Technicians reach a shopping robot's battery and fuses through a 110 x 342 mm opening, corners R6, in a thin level metal roof. Close it. Measured from the opening's centre, ten M3 threaded pillars stand round it: two rows at x ±61.5, five in each at a pitch of 88.75 mm. Their tops are 2 mm above the roof, and a 3 mm foam seal goes in between.

The cover is lifted straight out between two fixed arms whose inner faces are 140 mm apart. Rain and spilled drinks fall on it from the basket above. It carries no other load, and will be opened a few times a year. Quantity: 50.

This cover only keeps water out, so a flat sheet is enough. I laser-cut it from 1 mm 5052, which resists damp and needs no fold.

It overlaps the opening by 13 mm all round, which makes it 136 x 368. That gives the foam a wide band with the screws in its middle, and still leaves 2 mm to each arm when the hatch is lifted out.

The pillars stop the sheet 2 mm above the roof. At the screws the foam is therefore squeezed by a third, and overtightened screws cannot crush it. Along the sides, with screws 89 mm apart, the thin sheet keeps most of that squeeze. Across the ends, with screws only at the corners, 123 mm apart, it would not. Soft closed-cell foam pushes back with some 20 kPa, which is 0.26 N/mm on the 13 mm band. Even if a 40 mm strip of the sheet takes it (I = 3.33 mm⁴), that load would bow it by 5 x 0.26 x 123⁴ / (384 x 70,000 x 3.33) = 3.3 mm. The foam has only 1 mm of squeeze to give, so it would ease until about 0.2 mm was left in the middle.

Each end therefore has one more screw in its middle, at x 0 and y ±177.5 from the opening's centre. That halves the span and cuts the bow sixteenfold, to 0.2 mm. These two screws need pillars that the roof does not have yet: I ask its designer for one more M3 pillar at each place, as high as the other ten, and the seal's designer for a 5 mm hole in the foam round each. Until both pillars are there, the hatch does not seal surely at its two ends. The twelve holes in the sheet are 3.4 mm, which allows for small errors between the pillars.

The model, in build123d:

```python
"""Battery hatch. It covers the opening over the battery and the fuses. The opening's centre is at x = 0, y = 43, and the sheet's underside at z = 0."""

from build123d import *

DRIP_TRAY = (280, 1)
HATCH_OPENING = (110, 342, 6)
HATCH_Y = 43
HATCH_LAP = 13
HATCH_SCREW_PAIRS = 5
CLEAR = {2: 2.4, 3: 3.4, 4: 4.5, 5: 5.5, 6: 6.6, 8: 9}
SIDES = (-1, 1)
HATCH_SCREWS = [(s * (HATCH_OPENING[0] + HATCH_LAP) / 2, HATCH_Y + (k / (HATCH_SCREW_PAIRS - 1) - 0.5) * (HATCH_OPENING[1] + HATCH_LAP)) for k in range(HATCH_SCREW_PAIRS) for s in SIDES]
HATCH_SCREWS += [(0, HATCH_Y + s * (HATCH_OPENING[1] + HATCH_LAP) / 2) for s in SIDES]  # one in the middle of each end, where the foam would bow the sheet


def holes(points, d, z0, z1, plane=Plane.XY):
    for x, y in points:
        add(Solid.make_cylinder(d / 2, abs(z1 - z0), Plane(plane.from_local_coords((x, y, min(z0, z1))), z_dir=plane.z_dir)), mode=Mode.SUBTRACT)


def rounded(w, h, r, x=0, y=0, z=0):
    with BuildSketch(Plane.XY.offset(z)) as sketch:
        with Locations((x, y)):
            RectangleRounded(w, h, r)
    return sketch.sketch


def hatch_outline():
    wide, long, r = HATCH_OPENING
    return rounded(wide + 2 * HATCH_LAP, long + 2 * HATCH_LAP, r, y=HATCH_Y)


with BuildPart() as hatch:
    extrude(hatch_outline(), amount=DRIP_TRAY[1])
    holes(HATCH_SCREWS, CLEAR[3], 0, DRIP_TRAY[1])

result = hatch.part
```
